- Lets a 1.7 kg demonstration bust screw onto an ordinary microphone stand, thread 5/8-27.
- Datum: underside of the bust's steel floor, on the stand's axis.
- Floor: 2.5 mm thick, with a 22.3 mm hole on the axis and three 3.4 mm holes on a 31 mm circle, 120° apart. M3 × 8 screws come from above.
- Below: the table lies 10.5 mm under the datum when the bust stands on its feet, and nothing may touch it.
- Above: a circuit board starts 8 mm over the datum and leaves a 28 mm circle free.
- Load: 67 N straight down, plus hand tightening each time it is mounted.
- Mounted and removed often, against steel threads; 150 a year.

The 2.5 mm floor alone would hold fewer than three turns of a thread with 0.94 mm pitch. This socket gives it 14 mm, about 15 turns.

It is turned from C360 brass bar, which cuts cleanly, does not rust and runs well on steel threads.

A flange of 40 mm diameter and 6 mm thickness lies under the floor, so the stand pushes it against the steel and the screws carry little. It ends 4.5 mm above the table. Three tapped M3 holes take 5.5 mm of screw.

The 22 mm spigot passes through the floor and centres the socket. It rises 8 mm over the datum, level with the underside of the board, and leaves about 3 mm of wall round the thread. Both ends of the thread have a lead-in, and the outer edges of the two end faces are chamfered 0.5 mm.

CAD program (FreeCAD, mm):

```python
"""Stand socket. Its flange lies under the bottom plate; z = 0 is the face that rests on the stand."""

import FreeCAD as App
import Part
from FreeCAD import Vector
from math import cos, radians, sin

STAND_THREAD = 15.875
STAND_FLANGE, STAND_T, STAND_D, STAND_L, STAND_PCD, STAND_EDGE = 40, 6, 22, 14, 31, 0.5
STAND_SCREWS = [(STAND_PCD / 2 * cos(radians(a)), STAND_PCD / 2 * sin(radians(a))) for a in (90, 210, 330)]
LEAD_IN = 0.3

flange = Part.makeCylinder(STAND_FLANGE / 2, STAND_T)
boss = Part.makeCylinder(STAND_D / 2, STAND_L)
socket = flange.fuse(boss).removeSplitter()

# Outer rims of the bottom and top faces
rims = [e for e in socket.Edges if min(abs(e.CenterOfMass.z), abs(e.CenterOfMass.z - STAND_L)) < 1e-4]
socket = socket.makeChamfer(STAND_EDGE, rims)

# Thread bore, with a lead-in at each end
r = STAND_THREAD / 2
socket = socket.cut(Part.makeCylinder(r, STAND_L))
socket = socket.cut(Part.makeCone(r + LEAD_IN, r, LEAD_IN))
socket = socket.cut(Part.makeCone(r, r + LEAD_IN, LEAD_IN, Vector(0, 0, STAND_L - LEAD_IN)))

for x, y in STAND_SCREWS:
    socket = socket.cut(Part.makeCylinder(3 / 2, STAND_T, Vector(x, y, 0)))

result = socket.removeSplitter()
Part.show(result)
```
